This part is the outer conductor of a vacuum-tight BNC terminal and ties its ceramic to a steel flange. Distances are from the jack's mouth, in mm.

- **Plug:** barrel 9.65; studs 2.0, 11.02 over the pair, centred at 4.23; bore 8.4 to 2, then 8.13 from 3 to a stop shoulder at 8.4.
- **Flange, 17 ppm/K:** air face at 10.5; hole tapering from 17 to 12 by 13.0, 12 across to 25.3, then 9.6 to 26.8. It is welded there from the far side.
- **Alumina, 7 ppm/K:** tube 4.65 outside, with a collar 8.18 across from 16.5 to 20.5, brazed in. Before the collar, its 2.3 bore holds a 2.2 conductor; keep that stretch near 50 ohms.

Loads are a 445 N pull and 200 N sideways at the mouth. It sees -196 to 450 °C. Make 400 a year.

The shell must match alumina at one end and survive steel at the other. Kovar grows about 5.5 ppm/K, close to the ceramic, and a thin neck takes up the steel's movement.

The neck is 9.2 outside and 8.3 inside. Its 0.45 wall runs free for 4.8 mm between collar and weld. The side load gives 200 × 25.3 / 25.8 = 196 MPa at the weld's root, under the annealed yield of 345.

A pilot of 11.94, 2 long, squares the shell in the flange and limits bending under a harder knock. The lip is 9.56 across and ends at 27.0, so 0.2 stands above the hole to melt into the weld.

A 7.4 bore gives about 50 ohms and leaves a ledge at 16.5 for the collar. The 8.3 bore leaves 0.06 a side for metallising and filler.

It is turned from bar with a ring that the mill cuts down to the studs, then nickelled, except at the lip.

The part in CadQuery (millimetres):

```python
"""Shell. BNC barrel and weld sleeve in one; the jack's mouth on z = 0."""

import cadquery as cq

FLANGE_T = 17.5
FLOOR_DEPTH = 1.2
EDGE = 0.2  # broken edges
WELD_HOLE = 9.6
WEB = 1.5  # thin enough to be welded right through, so that no crevice is left at the root
RELIEF_D = 12  # air-side counterbore: frees sleeve and braze from the flange
COUNTERSINK_D = 17  # leads the shell in and clears a plug's coupling ring
MOUTH = 28  # behind the sealing face
BARREL_D = 9.65
LEAD_IN_D = 8.9
ENTRY_D = 8.4
ENTRY_L = 2
CONTACT_D = 8.13  # takes the plug's outer contact
CONTACT_START = 3
REFERENCE = 8.4  # shoulder that stops the plug
STUD_D = 2
STUD_SPAN = 11.02  # middle of 10.97 to 11.07
STUD_AT = 4.23  # far side in the middle of 5.18 to 5.28
LIP_PROUD = 0.2  # over the recess floor; it melts into the weld
SHELL_L = MOUTH - FLOOR_DEPTH + LIP_PROUD
WELD_PLAY = 0.04
SLEEVE_D = WELD_HOLE - WELD_PLAY
SLEEVE_BORE = 8.3
NECK_D = 9.2  # a thin wall that flexes as the flange outgrows the Kovar, and gives to the ceramic
NECK_END = MOUTH - FLOOR_DEPTH - WEB  # at the weld's root
PILOT_D = RELIEF_D - 0.06  # slides in the counterbore: squares the shell and stops a knock from bending the neck
PILOT_AT = MOUTH - FLANGE_T + (COUNTERSINK_D - RELIEF_D) / 2
PILOT_L = 2
LEDGE_AT = 16.5  # carries the insulator's collar
LINE_BORE = 7.4  # near 50 ohms round pin and ceramic

section = [
    (LEAD_IN_D / 2, 0), (BARREL_D / 2 - EDGE / 2, 0), (BARREL_D / 2, EDGE / 2),
    (BARREL_D / 2, PILOT_AT), (PILOT_D / 2, PILOT_AT), (PILOT_D / 2, PILOT_AT + PILOT_L - EDGE),
    (PILOT_D / 2 - EDGE, PILOT_AT + PILOT_L), (NECK_D / 2, PILOT_AT + PILOT_L),
    (NECK_D / 2, NECK_END), (SLEEVE_D / 2, NECK_END), (SLEEVE_D / 2, SHELL_L),
    (SLEEVE_BORE / 2, SHELL_L), (SLEEVE_BORE / 2, LEDGE_AT), (LINE_BORE / 2, LEDGE_AT),
    (LINE_BORE / 2, REFERENCE), (CONTACT_D / 2, REFERENCE), (CONTACT_D / 2, CONTACT_START),
    (ENTRY_D / 2, ENTRY_L), (ENTRY_D / 2, LEAD_IN_D - ENTRY_D),
]
shell = (
    cq.Workplane("XZ")
    .polyline(section).close()
    .revolve(360, (0, 0, 0), (0, 1, 0))
    .faces(">Z").edges().fillet(EDGE)  # weld lip
)

# bayonet studs
stud_ring = (
    cq.Workplane("XY", origin=(0, 0, STUD_AT))
    .circle(STUD_SPAN / 2).circle(ENTRY_D / 2)
    .extrude(STUD_D, both=True)
)
studs = (
    cq.Workplane("XZ", origin=(0, 0, STUD_AT))
    .circle(STUD_D / 2)
    .extrude(STUD_SPAN, both=True)
    .intersect(stud_ring)
)

result = shell.union(studs)
```
